- Keeps a torsion spring centred on its hinge pin, so that the coils don't rub on pin or hinge as a rover's panel opens.
- Two identical pieces serve each spring and meet at its middle, the datum.
- Pin: 3 mm, hardened.
- Spring: wire 1.4 mm, inside diameter 9.2 mm with the panel open and about 9.0 fully wound, 29.6 mm long.
- Hinge arms: inner faces 18 mm either side of the middle; they turn 103° about the pin.
- A fixed plate lies 6 mm below the pin's axis.
- Light side load from the coils; dust, no grease.
- Eight a year.

A spool with a flange at each end couldn't enter the coil, so each piece is half of one: a sleeve with a single flange, pushed in until the tips meet.

Acetal slides dry on the steel pin and against the wire, and at eight a year it is simply turned from rod. The bore is 3.2 mm for a free fit. The sleeve is 8 mm across, so the coil still has about 1 mm of play on the diameter when wound up.

The flange is 11 mm across. That covers 0.9 mm of the 1.4 mm wire, enough to hold the coil endways, and passes the plate by 0.5 mm. At 2.6 mm thick it leaves 30.2 mm between the two flanges for a 29.6 mm coil. Each half is 17.7 mm long, 0.3 short of the hinge arm, so the spool never binds.

The part in build123d (millimetres):

```python
"""Panel arbor. Two of these, tip to tip, make the spool that centres a spring. Origin: in the flange's outer face."""

from build123d import *

PIN_D = 3
LEAF_WINDOW = 18
PANEL_ARBOR_D, SPOOL_FLANGE = 8, (11, 2.6)


def half_section(corners):
    """A turned piece's section from corners (diameter, z) or (diameter, z, chamfer)."""
    points = []
    for before, corner, after in zip([corners[-1], *corners], corners, [*corners[1:], corners[0]]):
        here = Vector(corner[0] / 2, 0, corner[1])
        points += [here + (Vector(n[0] / 2, 0, n[1]) - here).normalized() * corner[2] for n in (before, after)] if len(corner) == 3 else [here]
    return Face(Wire.make_polygon(points))


def turned(corners):
    with BuildPart() as piece:
        revolve(half_section(corners), Axis.Z)
    return piece.part


(flange, t), long = SPOOL_FLANGE, LEAF_WINDOW - 0.3

result = turned([(PIN_D + 0.2, 0, 0.3), (flange, 0, 0.3), (flange, t), (PANEL_ARBOR_D, t), (PANEL_ARBOR_D, long, 0.3), (PIN_D + 0.2, long, 0.3)])
```
